In each drive of a toy drone a lying motor turns an upright rotor shaft. Design the wheel on that shaft.

- Datum: crossing of the two axes, z up along the shaft.
- Pinion: nylon, 9 teeth, module 0.4, 20 degrees, profile shift 0.35. Its tip is 4.5 and its root 2.8 across, and it lies 4 to 7 mm from the shaft's axis, above the wheel.
- Ratio: about 2.9 to 1.
- Shaft: steel, 1.5 mm, knurled at the wheel. A 2.6 collar ends at z = −2.93 and is the wheel's stop from below.
- The upper bush's face is at z = 6.9. The spindle may rise at most 0.1 mm.
- The housing's floor is at z = −3.8 and its bore radius is 8.3. The lower bush's flange, 4 across, stands on this floor up to z = −3.4, and the collar runs on it.
- Torque is 3 mN m in hover and 4.9 at most, at up to 11,500 rpm, without added oil.
- Rotor thrust pulls the shaft up with 0.46 N. One drive in four hangs upside down: there thrust pushes the shaft toward −z, with 0.35 N.
- 400,000 are needed each year.

Twenty-six teeth against nine give 2.89 to 1. The pitch radius is 26 × 0.4 / 2 = 5.2 mm, so the peak tooth force is 4.9 / 5.2 = 0.94 N. Moulded teeth carry that, and acetal runs well dry against a nylon pinion.

The teeth stand on the upper face, from radius 4.9 to 5.8. Their tips are at z = −1.6 and their roots at −2.45, which leaves 0.2 mm to the pinion at both. Each tooth's width changes along the radius, since the pinion rolls differently there.

The wheel also has to limit the shaft's rise. So its hub runs up to z = 6.8, 0.1 mm under the bush, and takes the rotor's thrust there. In the drive that hangs upside down, the collar takes the thrust on the lower bush instead. A rise of 0.1 mm moves the teeth deeper into mesh and still leaves clearance.

The long hub gives the 1.44 mm bore almost 10 mm on the shaft. A shallow pocket in the back takes the collar. Teeth and hub lie in one half of the injection mould.

The model, in CadQuery:

```python
"""Crown wheel."""

import math
import cadquery as cq

MODULE, PINION_TEETH, CROWN_TEETH, PRESSURE, PINION_SHIFT, BACKLASH = 0.4, 9, 26, 20, 0.35, 0.16
CROWN_RS, CROWN_TIP, CROWN_ROOT, CROWN_BACK, CROWN_HUB_D = (4.9, 5.2, 5.8), -1.6, -2.45, -3.25, 3.1
SHAFT_D = 1.5
THRUST_D = 2.6
THRUST_TO = -2.93
BUSH_FLANGE = 0.4
BUSH_TOP = 7.3
END_PLAY = 0.1  # over the crown wheel's hub, and 0.02 under the collar: a spindle only floats into mesh, either way up
PRESS = 0.06


def flank(radius):
    """Half the angle of a pinion tooth at a radius, without backlash, and the pressure angle there."""
    involute, pressure = lambda a: math.tan(a) - a, math.radians(PRESSURE)
    here = math.acos(min(MODULE * PINION_TEETH / 2 * math.cos(pressure) / radius, 1))
    return (math.pi / 2 + 2 * PINION_SHIFT * math.tan(pressure)) / PINION_TEETH + involute(pressure) - involute(here), here


def crown_tooth():
    """A face gear's tooth: at each radius, that of the rack which rolls with the pinion there; inside the pitch radius its flanks keep their slope."""
    wires = []
    for radius in CROWN_RS:
        rolling = max(radius, CROWN_RS[1]) * PINION_TEETH / CROWN_TEETH
        half, pressure = flank(rolling)
        width = lambda z: math.pi * radius / CROWN_TEETH - rolling * half - BACKLASH / 4 - (z + rolling) * math.tan(pressure)
        points = [cq.Vector(radius, side * width(z), z) for side, z in ((-1, CROWN_ROOT), (1, CROWN_ROOT), (1, CROWN_TIP), (-1, CROWN_TIP))]
        wires.append(cq.Wire.makePolygon(points, close=True))
    return cq.Solid.makeLoft(wires, True)


top, rim = BUSH_TOP - BUSH_FLANGE - END_PLAY, CROWN_RS[-1] + 0.1
teeth = cq.Workplane("XY").polarArray(0, 180 / CROWN_TEETH, 360, CROWN_TEETH).eachpoint(crown_tooth())
wheel = (
    cq.Workplane("XZ")
    .polyline([(0, THRUST_TO), (THRUST_D / 2 + 0.05, THRUST_TO), (THRUST_D / 2 + 0.1, CROWN_BACK), (rim, CROWN_BACK), (rim, CROWN_ROOT),
               (CROWN_HUB_D / 2 + 0.7, CROWN_ROOT), (CROWN_HUB_D / 2 + 0.1, CROWN_ROOT + 0.6), (CROWN_HUB_D / 2 - 0.05, top), (0, top)])
    .close()
    .revolve(360, (0, 0, 0), (0, 1, 0))
    .union(teeth)
    .faces(">Z")
    .workplane(origin=(0, 0, top))
    .cskHole(SHAFT_D - PRESS, SHAFT_D + 0.3, 60, depth=top - CROWN_BACK)
)

result = wheel
```
